- Top cover of a cassette gripper's drive. It keeps wear particles from rods and screw inside the frame.
- Frame: 180 mm long and 140 mm wide outside, open at the top. Its two long rails are 8 mm thick, and their top edges can be tapped where the lid needs it. Datum: middle of the front edge. Ahead of it an 8 mm thick cross beam, not counted in the 180 mm, closes the frame. The beam's top is level with the rails', and a plate rises from its front face. The tie at the rear stands out 3 mm on either side.
- A motor, 28 mm wide, lies across the frame. Its top is 1 mm below the rails' top edges.
- The motor's 3 mm cable comes straight down, 14 mm behind the front edge on the centre line. It must not chafe or leave a gap.
- No load except handling. Every gram is taken from the arm's payload.
- Wiped down in a cleanroom, and removed for service.
- 120 a year.

With nothing to carry and mass to save, the lid is flat 1 mm sheet in 5052. It weighs about 70 g. It must stay flat, since the motor leaves just 1 mm below it and a stiffening bead would touch.

The outline is flush with the rails and the tie's back, so the lid has no overhang that collects dirt. At the front it laps the cross beam by 6 mm, which makes it 186 x 140 mm. A lid that ends at the beam only meets its edge: with both edges broken by 0.3 mm, a slit of about 0.4 mm stays open across the frame, and wear particles can get out. The lap costs about 2 g, and leaves 2 mm free before the plate at the beam's front. Three M3 screws along each rail, 16, 70 and 126 mm from the frame's front edge, hold it down. Their 3.4 mm holes sit on the middle of the 8 mm rails.

The cable passes an 8 mm hole, which takes a split grommet that grips it. The sheet's edge then can't cut the cable, and the hole is closed.

Laser cutting makes all of this in one step without tools. The outline's edges are brushed by 0.3 mm for the hands that wipe it, and the lid is powder coated.

The part in FreeCAD (millimetres):

```python
"""Upper gripper lid. The motor's lead passes the upper one; the lower one is notched for the tips of the hanger's screws.

The origin lies 2 mm ahead of the middle of the lid's front edge, level with the underside; x runs back and z up.
"""

import FreeCAD as App
import Part
from FreeCAD import Vector

SIDES = (1, -1)
CLEAR = {2.5: 2.9, 3: 3.4, 4: 4.5, 5: 5.5, 6: 6.6, 8: 9, 10: 11}
EDGE = dict(brushed=0.3)  # the break on cut edges; openings less than 60 round get none
TOOL = dict(socket_z=-22)  # socket M8 x 1 to IEC 61076-2-104
CROSS_BEAM = dict(t=8)
RAIL = dict(y=66, t=8, end=180)
LID = dict(t=1, lap=6, screws=(24, 78, 134), grommet=dict(d=8))  # two sheets close the frame over and under the jaws' drive


def drill(piece, places, d, depth):
    return piece.cut([Part.makeCylinder(d / 2, depth, p) for p in places])


LID_SCREWS = [Vector(x, s * RAIL["y"], 0) for x in LID["screws"] for s in SIDES]
LID_GROMMET = Vector(-TOOL["socket_z"], 0, 0)
front = CROSS_BEAM["t"] - LID["lap"]  # the upper one laps the cross beam, so that no slit stays open

length = RAIL["end"] + RAIL["t"] - front
width = 2 * RAIL["y"] + RAIL["t"]
lid = Part.makeBox(length, width, LID["t"], Vector(front, -width / 2, 0))
corners = [e for e in lid.Edges if e.BoundBox.ZLength > LID["t"] / 2]
lid = lid.makeFillet(1, corners)

# the outline, over and under
rims = [e for e in lid.Edges if e.BoundBox.ZLength < LID["t"] / 2]
lid = lid.makeChamfer(EDGE["brushed"], rims)

lid = drill(lid, LID_SCREWS, CLEAR[3], LID["t"])
lid = drill(lid, [LID_GROMMET], LID["grommet"]["d"], LID["t"])

result = lid
Part.show(result)
```
